Design the sheet for one tooth of a servo motor's stator. Twelve equal teeth, 30 degrees apart, close to a ring after each has been wound. All sizes are from the motor's axis, the tooth along X.

The ring is 55.09 mm across for a shrink fit in the housing and has a 29 mm bore. A ten-pole rotor turns inside it, its magnets 28 mm across. Each tooth's stack is 50 mm long and carries 0.24 mWb, at up to 417 Hz. The four sheets at each of its ends are a separate part, with wider slots that leave room for the insulating caps. Its coil has 51 turns of 0.56 mm wire, lies between radius 16.1 and 23.7, and builds up to 2.9 mm on each flank over 0.25 mm of insulation. Stacks must hold together for winding and locate each other in the ring. Peak torque on the ring is 3.81 Nm.

The yearly need is about 44 million sheets.

At 44 million a year only a fast progressive die makes sense. The steel is M400-50A, 0.5 mm thick, so 100 layers make the 50 mm stack: 92 of this sheet and the eight end sheets.

The tooth is 4 mm wide: 0.24 mWb over 4 x 50 mm is 1.2 T. The yoke, 2.7 mm deep at the joints, carries half that flux, or about 0.9 T. The tip widens to 5.6 mm, which gathers the magnets' flux and leaves a slot opening of 1.95 mm. Since each tooth is wound before the ring is closed, no needle has to pass there.

A round tongue, 1 mm across, on one side of the yoke enters a groove 0.04 mm wider in the next segment, and lines up the ring. Two dimples, one in the tooth and one in the yoke, are pressed 0.25 mm deep. Each grips the next sheet by 0.02 mm, so the die delivers whole packs; one end sheet of each pack is pierced there instead, which parts it from its neighbour.

CAD program (build123d, mm):

```python
"""Stator lamination."""

import math
from build123d import *

TEETH = 12
LAM_T = 0.5
STATOR_D, STATOR_BORE = 55, 29
SHRINK_FIT = 0.09  # in the housing's 55 H7 bore; it eases as the aluminium warms, and resin cast between the stator and ribs inside the housing then takes the torque
TOOTH_W, TIP_W, TIP_EDGE, SLOT_TOP, SLOT_FLOOR = 4, 5.6, 15, 15.8, 24
TONGUE_CIRCLE, TONGUE_D = 52.4, 1
DIMPLE_D, DIMPLE_H, DIMPLE_GRIP = 1, 0.25, 0.02  # half-shears, which lock the sheets into packs in the die
STATOR_DIMPLES = [(18.5, 0), (25.3, 0)]
TOOTH_STEP = 360 / TEETH
LOW = (Align.CENTER, Align.CENTER, Align.MIN)


def tan(degrees):
    return math.tan(math.radians(degrees))


def polar(r, degrees):
    return r * math.cos(math.radians(degrees)), r * math.sin(math.radians(degrees))


def stator_outline(inset=0):
    """One T-shaped segment, its tooth along X: tongue on one side of the yoke, groove on the other. The inset widens the slots."""
    side, outside = TOOTH_STEP / 2, (STATOR_D + SHRINK_FIT) / 2
    flank, top, floor = TOOTH_W / 2 - inset, SLOT_TOP - inset, SLOT_FLOOR + inset
    edge = [(TIP_EDGE - 2, TIP_W / 2), (min(TIP_EDGE, top), TIP_W / 2), (top, flank), (floor, flank), (floor, floor * tan(side)), polar(outside + 2, side)]
    with BuildSketch() as sketch:
        Polygon(*[(x, -y) for x, y in edge], *reversed(edge), align=None)
        fillet(sketch.vertices().filter_by(lambda v: abs(abs(v.Y) - flank) < 0.01), 0.3)
        Circle(outside, mode=Mode.INTERSECT)
        Circle(STATOR_BORE / 2, mode=Mode.SUBTRACT)
        with Locations(polar(TONGUE_CIRCLE / 2, side)):
            Circle(TONGUE_D / 2)
        with Locations(polar(TONGUE_CIRCLE / 2, -side)):
            Circle(TONGUE_D / 2 + 0.02, mode=Mode.SUBTRACT)
    return sketch.sketch


outline = stator_outline()
dimples = STATOR_DIMPLES

with BuildPart() as sheet:
    extrude(outline, amount=LAM_T, dir=(0, 0, 1))
    with Locations(*dimples):
        Cylinder(DIMPLE_D / 2, DIMPLE_H, align=LOW, mode=Mode.SUBTRACT)
        with Locations((0, 0, LAM_T)):
            Cylinder((DIMPLE_D + DIMPLE_GRIP) / 2, DIMPLE_H, align=LOW)

result = sheet.part
```
